- Holds down one corner of an underwater vehicle's foam float; 960 a year.
- The float has a 10.5 mm hole here. A 10 mm metal post stands in it, its end flush with the float's top and tapped M5, 13 mm deep.
- An M5 × 16 button-head screw with a washer of 15 × 1 mm clamps the collar.
- The foam must not be crushed, though the screw is tightened fully.
- The float pulls up with about 50 N in all; one corner may carry it alone.
- Sea water, and ropes dragged across the top.

The collar must bridge from post to foam, so that the post takes the screw's tension and the foam only the float's lift. At 17.5 mm diameter it overlaps the 10.5 mm hole by 3.5 mm all round, which is 154 mm². If one corner carries all 50 N, the foam sees 0.3 MPa.

It is turned from 6061-T6 bar and anodised against salt. A dish 16 mm across and 2 mm deep takes the washer, whose rim then lies 1 mm below the edge, where a rope cannot catch it.

The whole collar is 8 mm high, so 6 mm remains under the washer. The 16 mm screw therefore reaches 9 mm into the post and stops short of the thread's end. The 5.5 mm hole is plain, and nothing needs masking when it is anodised.

CAD program (OpenSCAD, mm):

```openscad
// Cover collar.

$fn = 96;

CLEAR = 5.5;  // clearance hole for 5
EDGE_BREAK = 0.3;
COLLAR_D = 17.5;
COLLAR_H = 8;
COLLAR_DISH = [16, 2];  // the recess takes a bright washer

r = COLLAR_D / 2;
mouth = COLLAR_DISH[0];
deep = COLLAR_DISH[1];

module collar() {
    rotate_extrude()
        polygon([
            [CLEAR / 2, 0],
            [r, 0],
            [r, COLLAR_H - EDGE_BREAK],
            [r - EDGE_BREAK, COLLAR_H],
            [mouth / 2, COLLAR_H],
            [mouth / 2, COLLAR_H - deep],
            [CLEAR / 2, COLLAR_H - deep]
        ]);
}

collar();
```
